A robot's cable loop hangs in a closed box under its pedestal, and this part closes the box's upper end and hangs it from the pedestal's top plate. Take the box's middle as datum, with X toward the connectors. The walls are 2 mm steel sheet: their outer faces lie at X ±232 and at Y −132, and the open front, which a flat cover shuts, ends at Y +130. The plate above has a 220 mm hole centred at X −80, with a 120 mm wide slot from there to X 195 (corners 15 mm), and four M6 threads at X ±200, Y ±100. The harness passes the hole and swings in it; the box weighs about 22 kg and hangs in fertiliser dust. 300 are needed a year.

The part must carry 22 kg and leave the harness its full way, so a flat sheet is enough. Each of the four screws sees about 22 × 9.81 / 4 = 54 N. I use 2 mm S235, the same as the walls, so that the two weld evenly. It is laser-cut with no bends and painted with the box.

The outline is 468 × 264 mm. It stands 2 mm outside the walls at both sides and at the back, which gives the weld a ledge to sit on. At the front it ends flush at Y +130, so the cover lies flat.

The window repeats the hole and slot of the plate above, so the sheet takes nothing from the harness's way. Four 6.6 mm holes let the M6 screws go up from inside the box.

CAD program (CadQuery, mm):

```python
"""Well top."""

import cadquery as cq


def corners(x, y):
    return [(x, y), (-x, y), (-x, -y), (x, -y)]


CLEAR = {3: 3.4, 4: 4.5, 5: 5.5, 6: 6.6, 8: 9, 10: 11, 12: 13.5, 16: 17.5, 20: 22}
HARNESS_WAY = dict(d=220, width=120, end=275)  # the swing's loop hangs in a closed well under the pedestal's top
WELL = dict(length=460, width=260, centre=80, sheet=2)
WELL_SCREWS = corners(200, 100)


def harness_way(thick):
    """A hole on the swing's axis, with a slot toward the connectors."""
    slot = (
        cq.Workplane("XY")
        .center(HARNESS_WAY["end"] / 2, 0)
        .rect(HARNESS_WAY["end"], HARNESS_WAY["width"])
        .extrude(thick)
        .edges("|Z")
        .fillet(15)
    )
    return cq.Workplane("XY").circle(HARNESS_WAY["d"] / 2).extrude(thick).union(slot)


def well_end():
    return (
        cq.Workplane("XY")
        .center(0, -WELL["sheet"])
        .rect(WELL["length"] + 4 * WELL["sheet"], WELL["width"] + 2 * WELL["sheet"])
        .extrude(WELL["sheet"])
        .edges("|Z")
        .fillet(2)
    )


top = (
    well_end()
    .cut(harness_way(WELL["sheet"]).translate((-WELL["centre"], 0, 0)))
    .copyWorkplane(cq.Workplane("XY", origin=(0, 0, WELL["sheet"])))
    .pushPoints(WELL_SCREWS)
    .hole(CLEAR[6])
)

result = top
```
